A hand-cranked shaft lifts a grill's grate 72 mm a turn, and this piece locks it at steps of 25 mm or less; 2,000 a year. It is welded on the 12 mm shaft, against a bush. A fixed pin stands parallel to the shaft, 15 mm from its axis. From its tip the pin has a head 8 mm across and 1.2 mm thick, whose underside is a cone at 30 degrees to the pin's axis round a flat face 7 mm across, then a neck 5 mm across and 4.5 mm long. The bush's face stands 0.5 mm past the neck's inner end, towards the head. The cook pulls the shaft outward to free it. On release a spring draws it back, and the load turns it until it is held. It must not pull off the pin while loaded, must pull itself home if it catches halfway, and must hold 5 N m. It works outdoors.

Three stops a turn would give 24 mm, with only 1 mm in hand, so I use four, 18 mm apart. Each is a keyhole slot on the pin's 15 mm circle. The wide part is 9.2 mm and passes the head; the load then turns the 6 mm throat onto the neck, where the head keeps the disc from coming off.

At 5 N m the pin pushes with 333 N, which on a 5 mm neck and 3 mm of S235 is 22 MPa. The 3 mm thickness also leaves 1 mm of play between the bush and the head: 4.5 mm of neck, less the 0.5 mm that the bush takes up and the disc itself. The disc is 44 mm across, with 2.4 mm of rim outside the slots, less where the ramps cut in, and 3.6 mm between them.

A 60 degree countersink at each throat's mouth, cut from the outer face, meets the cone under the head and draws a half-caught disc inward. The outline is laser-cut with a 12.2 mm bore, the ramps are milled, and the edges are tumbled.

The part in FreeCAD (millimetres):

```python
"""Lock disc. Its outer face is at z = 0."""

from math import copysign, cos, radians, sin, tan

import FreeCAD as App
import Part
from FreeCAD import Vector

DISC_T, DISC_BORE, LOCK_D = 3, 12.2, 44
LOCK_R, LOCK_SLOTS, SLOT_W, SLOT_ARC = 15, 4, 9.2, 30  # ring of keyhole slots in the lock disc; their wide part passes the pin's head
THROAT_W, THROAT_ARC = 6, 16  # their narrow end, which the load turns in behind the head
RAMP_ANGLE, LAND = 30, 0.3  # cones at the throat's mouth and under the head: by them the load draws a half-caught disc home
RAMP_D = SLOT_W + 2 * (DISC_T - LAND) * tan(radians(RAMP_ANGLE))
ramps = True

ORIGIN, Z_AXIS = Vector(0, 0, 0), Vector(0, 0, 1)


def polar(r, angle):
    return Vector(r * cos(radians(angle)), r * sin(radians(angle)), 0)


def arc_slot(arc, width):
    """Round-ended slot along the ring, from angle 0 to arc."""
    r_in, r_out = LOCK_R - width / 2, LOCK_R + width / 2
    cap = copysign(width / 2, arc)
    end_cap = polar(LOCK_R, arc) + polar(cap, arc + 90)
    arcs = [
        Part.Arc(polar(r_out, 0), polar(r_out, arc / 2), polar(r_out, arc)),
        Part.Arc(polar(r_out, arc), end_cap, polar(r_in, arc)),
        Part.Arc(polar(r_in, arc), polar(r_in, arc / 2), polar(r_in, 0)),
        Part.Arc(polar(r_in, 0), Vector(LOCK_R, -cap, 0), polar(r_out, 0)),
    ]
    wire = Part.Wire([a.toShape() for a in arcs])
    return Part.Face(wire).extrude(Vector(0, 0, DISC_T))


slot, throat = arc_slot(SLOT_ARC, SLOT_W), arc_slot(-THROAT_ARC, THROAT_W)
keyhole = slot.fuse(throat)

disc = Part.makeCylinder(LOCK_D / 2, DISC_T).cut(Part.makeCylinder(DISC_BORE / 2, DISC_T))
for i in range(LOCK_SLOTS):
    disc = disc.cut(keyhole.rotated(ORIGIN, Z_AXIS, i * 360 / LOCK_SLOTS))

if ramps:
    ramp = Part.makeCone(RAMP_D / 2, RAMP_D / 2 - DISC_T * tan(radians(RAMP_ANGLE)), DISC_T)
    ramp.rotate(ORIGIN, Z_AXIS, 90)  # the cone's seam falls in the open slot
    ramp.translate(Vector(LOCK_R, 0, 0))
    for i in range(LOCK_SLOTS):
        disc = disc.cut(ramp.rotated(ORIGIN, Z_AXIS, i * 360 / LOCK_SLOTS))

result = disc
Part.show(result)
```
